The lid pivots of our buffet warmer end in a nut, springs and a threaded shaft. They need a cover that looks tidy, keeps soup and fingers out, and comes off by hand when the friction is to be reset.

Datum: the outer face of the pivot's plate, on the axis; z outward. The plate is 50 high, and the cover should not overhang it. A round flange on the plate has an M45 x 1 outside thread from z = 0 to 5. The widest moving piece is 28 across, and the shaft's end stands at z = 29.5.

The cover carries none of the lid's load. It is splashed, steamed and wiped with detergent, and sleeves brush past it. Each unit has two, which makes 6,000 a year.

A closed cup that screws on the flange needs no fastener in view. At 6,000 a year it pays to draw it from a disc of 2 mm stainless 304 and then cut the thread on a lathe.

The cup is 48 mm across, which keeps it 1 mm inside the plate's edges. The wall has to hold the M45 x 1 thread: with 2 mm of sheet, 1.5 mm is left outside the thread's major diameter. The thread is 7 mm long, longer than the flange, so the rim can screw right down to the plate.

Inside, the bore of 44 mm clears the 28 mm moving piece easily. The cup is 33 mm long and its inner end face lies at z = 31, 1.5 mm beyond the shaft. The closed end runs into the wall with a 6 mm outer radius, which suits the draw and does not catch sleeves.

The model, in FreeCAD:

```python
"""Pivot cap."""

import FreeCAD as App
import Part
from FreeCAD import Vector

CAP_D, CAP_L, CAP_T, CAP_BEND_R = 48, 33, 2, 6
CAP_THREAD = 45
CAP_THREAD_L = 7


def rounded_cylinder(radius, height, bend_r):
    """Cylinder on the XY plane with its top edge rounded."""
    body = Part.makeCylinder(radius, height)
    top_edges = [e for e in body.Edges if e.BoundBox.ZMin > height - 0.01]
    return body.makeFillet(bend_r, top_edges)


outer = rounded_cylinder(CAP_D / 2, CAP_L, CAP_BEND_R)
inner = rounded_cylinder(CAP_D / 2 - CAP_T, CAP_L - CAP_T, CAP_BEND_R - CAP_T)
cup = outer.cut(inner)
cap = cup.cut(Part.makeCylinder(CAP_THREAD / 2, CAP_THREAD_L))

result = cap
Part.show(result)
```
